- A screwed plug inside a pipette's removable cone. It closes a seal gland, stops a sliding tube and carries the main spring.
- Heights in mm above the step in the cone on which it seats. Cone thread: M9 × 0.75, up to 6.6.
- Under the step lies a 5 × 1.5 O-ring in a gland 7.46 across.
- Sliding tube: 5 mm across up to 1.6, then 4 mm up to 4.8. Its shoulder must be stopped at 1.6 against 5 N upward; it moves 0.5 down.
- A 3.7 mm plunger nose follows the tube from above.
- Main spring: 6 mm inside, 7.2 outside, standing at 6.6 with up to 7 N.
- Fitted from above through a 9.1 mm bore.
- Steam at 121 °C for 20 minutes; 100,000 a year.

Steam decides for PVDF, and injection moulding forms the outer thread directly.

The flat lower face reaches from the 5.2 mm bore to the thread, so it lies on the cone's step and covers the O-ring's gland. At 1.6 mm the bore narrows to 4.2 mm. That ledge catches the tube's shoulder and lets its 4 mm neck and the 3.7 mm nose pass.

The thread runs the full 6.6 mm, nearly nine turns, which keeps the plug square to the seal. On top, a collar 5.8 mm across centres the main spring with 0.1 mm a side.

The part can only be reached from above, so it has a screwdriver slot 1.2 mm wide across collar and body. The slot's floor is at 5 mm, 0.2 mm above the tube's end, so a blade that bottoms in the slot does not press on the tube.

The part in build123d (millimetres):

```python
"""Spring support.

It lies along X: x = 0 is the lower face, on the cone's step, and +X is up.
Only TUBE_X and SUPPORT_X, the places of tube and support, count from the lower end of the cone."""

from build123d import *

PLAY = 0.1
TUBE_X = 102.2
SUPPORT_X = 105.4
TUBE_D = 5
TUBE_SHOULDER = 4.8
TUBE_NECK = 2
SUPPORT_THREAD = 9
SUPPORT_LENGTH = 6.6
SLOT = 1.6
PILOT_R = 2.9


def outline(*corners):
    """A flat outline through corners (u, v), or (u, v, radius) where they are rounded."""
    with BuildSketch() as flat:
        Polygon(*[c[:2] for c in corners], align=None)
        for u, v, radius in [c for c in corners if len(c) == 3]:
            fillet(flat.vertices().sort_by_distance((u, v))[0], radius)
    return flat.sketch


def turned(*corners, mode=Mode.ADD):
    """Revolves an outline of (x, radius) about X."""
    return revolve(outline(*corners), Axis.X, mode=mode)


def block(xs, ys, zs, draft=0.0, mode=Mode.ADD):
    """A block between limits, which narrows by draft from the first z to the second."""
    def face(z, inset):
        (x0, x1), (y0, y1) = [(min(v) + inset, max(v) - inset) for v in (xs, ys)]
        return Face(Wire.make_polygon([(x0, y0, z), (x1, y0, z), (x1, y1, z), (x0, y1, z)]))
    return loft([face(zs[0], 0), face(zs[1], draft * abs(zs[1] - zs[0]))], ruled=True, mode=mode)


ledge, top, r, bore = TUBE_X + TUBE_SHOULDER - SUPPORT_X, SUPPORT_LENGTH + SLOT, SUPPORT_THREAD / 2, TUBE_NECK + PLAY
with BuildPart() as support:
    turned((0, TUBE_D / 2 + PLAY), (0, r), (SUPPORT_LENGTH, r), (SUPPORT_LENGTH, PILOT_R), (top, PILOT_R), (top, bore + 0.04),
           (SUPPORT_LENGTH - SLOT, bore), (ledge, bore + 0.04), (ledge, TUBE_D / 2 + PLAY))
    block((SUPPORT_LENGTH - SLOT, top), (-r, r), (-0.6, 0.6), mode=Mode.SUBTRACT)

result = support.part
```
